A robot holds a steel milk pitcher by this handle, pours with it, and turns it upside down for rinsing. Datum: the pitcher's axis and rim.

- Pitcher: Ø83 outside, 104 mm high, wall 0.8 mm. The handle stays on it for good, opposite the spout.
- Robot: a flat seat parallel to the pitcher's axis, 81 mm from it. Two Ø4 pins stand 1.8 mm proud, 23 and 37 mm below the rim.
- A clamp toe, 15 mm wide and 26 mm long down the pitcher, presses the handle on the seat from the pitcher's side, centred 28 mm below the rim.
- The pitcher must fit one way up only.
- Full pitcher: 0.8 kg. Milk, hot water and cleaner.
- 200 a year.

A flat back for the clamp and two legs to the pitcher make a U, folded from one laser-cut strip. Stainless 304 welds to a steel pitcher and stands the rinsing.

The strip is 19 × 2.5 mm. The pitcher's weight at 81 mm makes 0.64 N·m, or 10 N in each leg across their 61.5 mm spacing. With the weight itself shared by the legs, the back at the toe's lower edge sees at most (10 × 26 + 4 × 38) / 19.8 mm³ = 21 MPa. The thickness also covers the 1.8 mm pins, so the toe presses on the strip and not on them.

The U is 64 mm long, from 4 to 68 mm below the rim, which spreads the pull over the thin wall and leaves the toe free room inside. The leg ends are coped to Ø83 for a close weld.

Two holes lie unevenly about the seat's middle, one of Ø5.2 5 mm above and one of Ø4.2 9 mm below. Two equal holes on equal pins would miss the need to fit one way up only: an upturned pitcher would still seat, just 4 mm out of place. The robot's designer is therefore asked for an upper pin of Ø5, a 5 × 10 dowel in a reamed hole 8.2 mm deep, so that it too stands 1.8 mm proud. It will not enter the Ø4.2 hole. The need is met only with this pin: on two Ø4 pins the pitcher would still fit both ways up.

CAD program (CadQuery, mm):

```python
"""Handle. A U of strip: its back lies on z = 0 along x, its legs rise to the pitcher's wall and are coped to it.
x points up the pitcher, whose rim lies at x = 28 and whose axis at z = 81."""

import cadquery as cq

PITCHER_D = 83
PITCHER_ASIDE = 74
HANDLE_WIDE, HANDLE_SHEET, HANDLE_TOP, HANDLE_LONG, HANDLE_SEAT, HANDLE_BEND = 19, 2.5, 24, 64, -7, 3
HANDLE_PINS, HANDLE_HOLES = (-9, 5), (4.2, 5.2)  # the holes' places along x, and their diameters: unequal, so that the pitcher fits one way up only

HANDLE_AXIS = PITCHER_ASIDE - HANDLE_SEAT
HANDLE_REACH = HANDLE_AXIS - PITCHER_D / 2 + 2


def block(inset):
    return (
        cq.Workplane("XY", origin=(HANDLE_TOP - HANDLE_LONG / 2, 0, inset))
        .box(HANDLE_LONG - 2 * inset, HANDLE_WIDE, HANDLE_REACH, centered=(True, True, False))
        .edges("|Y and <Z")
        .fillet(HANDLE_BEND + HANDLE_SHEET - inset)
    )


pitcher = (
    cq.Workplane("YZ", origin=(0, 0, HANDLE_AXIS))
    .circle(PITCHER_D / 2)
    .extrude(HANDLE_LONG, both=True)
)

handle = block(0).cut(block(HANDLE_SHEET)).cut(pitcher)
for x, d in zip(HANDLE_PINS, HANDLE_HOLES):
    handle = handle.cut(cq.Workplane("XY", origin=(x, 0, 0)).circle(d / 2).extrude(HANDLE_SHEET))

result = handle
```
